A hand crank turns a jack screw at right angles, one to one. Design the gear for this drive. I'd like the same part on both shafts, which makes 2,000 a year.

Distances are from the point where the axes cross. Both shafts are 10 mm. The screw's ends 15 mm short of the crossing, while the crank's runs through it. Each shaft has a 4 mm cross hole at 25.5 mm for a pin. The back of each gear may reach 30 mm, and sideways there are 22 mm of room from each axis.

When the screw is pulled down by its 1 mm of end float, the lower gear must catch on the housing's floor, round a 20 mm hole.

The normal torque is 5.2 N m. Someone leaning on the crank with 150 N at 143 mm makes it 21.5 N m. The gears are greased and turn slowly.

The 21.5 N m misuse case sizes the teeth. Twelve teeth of module 3 give a 36 mm pitch circle and 40.2 mm over the tips, which fits the 44 mm of room. With an 8 mm face the mean radius is 15.2 mm, so the tooth force is 21.5 / 0.0152 = 1.4 kN. The root then bends with about 1,400 / (8 × 2.53 × 0.30) = 230 MPa. Case-hardened 16MnCr5 takes that and resists wear.

Blanks are turned, and the gaps are milled along lines to the cone's apex. The gaps are set a quarter pitch off the pin hole. Two identical gears then mesh with both shafts' pins in line, so one drawing serves both.

The hub is 25 mm across, wider than the 20 mm hole, and so catches on the floor. Its pin hole is 4.5 mm from the back face. The toe stays 10.9 mm from the crossing, clear of the crank running through. A phosphate coat holds the grease.

The part in build123d (millimetres):

```python
"""Mitre gear. Its back face lies at z = 0, and the axes cross at z = 30."""

import math
from build123d import *

MODULE, TEETH, FACE, BACKLASH = 3, 12, 8, 0.3
GEAR_BACK, GEAR_HUB, GEAR_HUB_L, GEAR_PIN, PIN_D = 30, 25, 8, 4.5, 4
ROD_D = 10
SUB = Mode.SUBTRACT


def polar(r, angle):
    return r * math.cos(math.radians(angle)), r * math.sin(math.radians(angle))


def outline(points, plane=Plane.XY):
    """A closed sketch through points; a third number is the radius of the arc that ends there (+ clockwise)."""
    with BuildSketch(plane) as sketch:
        with BuildLine():
            for a, b in zip(points, [*points[1:], points[0][:2]]):
                if len(b) == 3:
                    RadiusArc(a[:2], b[:2], b[2])
                else:
                    Line(a[:2], b)
        make_face()
    face = sketch.sketch.face()
    return face if face.normal_at().dot(plane.z_dir) > 0 else -face


def turned(profile):
    """Revolves an outline of (radius, z) about Z."""
    revolve(outline(profile, Plane.XZ), Axis.Z)


def bit(at, along, d, depth, sink=0):
    """The room of a hole from at, with a 90 degree countersink if it has one."""
    mouth = [(sink / 2, 0), (d / 2, (sink - d) / 2)] if sink else [(d / 2, 0)]
    with BuildPart() as room:
        turned([(0, 0), *mouth, (d / 2, depth), (0, depth)])
    return Plane(at, z_dir=along) * room.part


def drill(at, along, d, depth, sink=0):
    add(bit(at, along, d, depth, sink), mode=SUB)


def radial(r, angle, z):
    """Place and direction of a hole that runs in toward Z."""
    return (*polar(r, angle), z), (*polar(-1, angle), 0)


CONE = MODULE * TEETH / math.sqrt(2)  # from the apex to the pitch circle
TOE = 1 - FACE / CONE


def on_cone(height, share=1):
    """(r, z) at a height over the pitch cone, at the heel or at a share of the way from the apex."""
    return share * (CONE + height) / math.sqrt(2), GEAR_BACK - share * (CONE - height) / math.sqrt(2)


def gap_flank():
    """Root, pitch and tip point of a tooth gap's flank on the back cone, as (half width, height)."""
    pressure = math.radians(20)
    involute = lambda r: math.tan(a := math.acos(min(1, CONE * math.cos(pressure) / r))) - a
    points = []
    for r in (CONE - 1.2 * MODULE, CONE, CONE + 1.2 * MODULE):
        turn = math.sqrt(2) * ((math.pi * MODULE + BACKLASH) / 4 / CONE + involute(r) - involute(CONE))
        out, z = on_cone(r - CONE)
        along, height = (out * math.cos(turn) + GEAR_BACK - z) / math.sqrt(2), (out * math.cos(turn) - GEAR_BACK + z) / math.sqrt(2)
        points.append((out * math.sin(turn) * CONE / along, height * CONE / along))
    return points


def gap_plane(share):
    return Plane((on_cone(0, share)[0], 0, on_cone(0, share)[1]), x_dir=(0, 1, 0), z_dir=(1, 0, -1))


GEAR_FLOOR = on_cone(-5, TOE)
GEAR_BACKSIDE = [(GEAR_HUB / 2 - 0.5, 0), (GEAR_HUB / 2, 0.5), (GEAR_HUB / 2, GEAR_HUB_L - 0.8), (GEAR_HUB / 2 + 0.8, GEAR_HUB_L, 0.8), (MODULE * TEETH - GEAR_BACK + GEAR_HUB_L, GEAR_HUB_L), on_cone(MODULE)]
GAP_ANGLES = [360 / TEETH * (k + 0.25) for k in range(TEETH)]  # a quarter pitch off the pin, so that two like gears mesh

with BuildPart() as gap:
    for share in (TOE - 0.1, 1.06):
        flank = [(share * u, share * v) for u, v in gap_flank()]
        other = [(-u, v) for u, v in flank]
        with BuildSketch(gap_plane(share)):
            with BuildLine():
                ThreePointArc(*flank)
                Polyline(flank[2], (0, 2 * MODULE * share), other[2])
                ThreePointArc(*other)
                Line(other[0], flank[0])
            make_face()
    loft(ruled=True)
with BuildPart() as gear:
    turned([(ROD_D / 2, 0.5), (ROD_D / 2 + 0.5, 0), *GEAR_BACKSIDE, on_cone(MODULE, TOE), GEAR_FLOOR, (ROD_D / 2, GEAR_FLOOR[1])])
    add([gap.part.rotate(Axis.Z, angle) for angle in GAP_ANGLES], mode=SUB)
    drill(*radial(GEAR_HUB / 2, -90, GEAR_PIN), PIN_D, GEAR_HUB)

result = gear.part
```
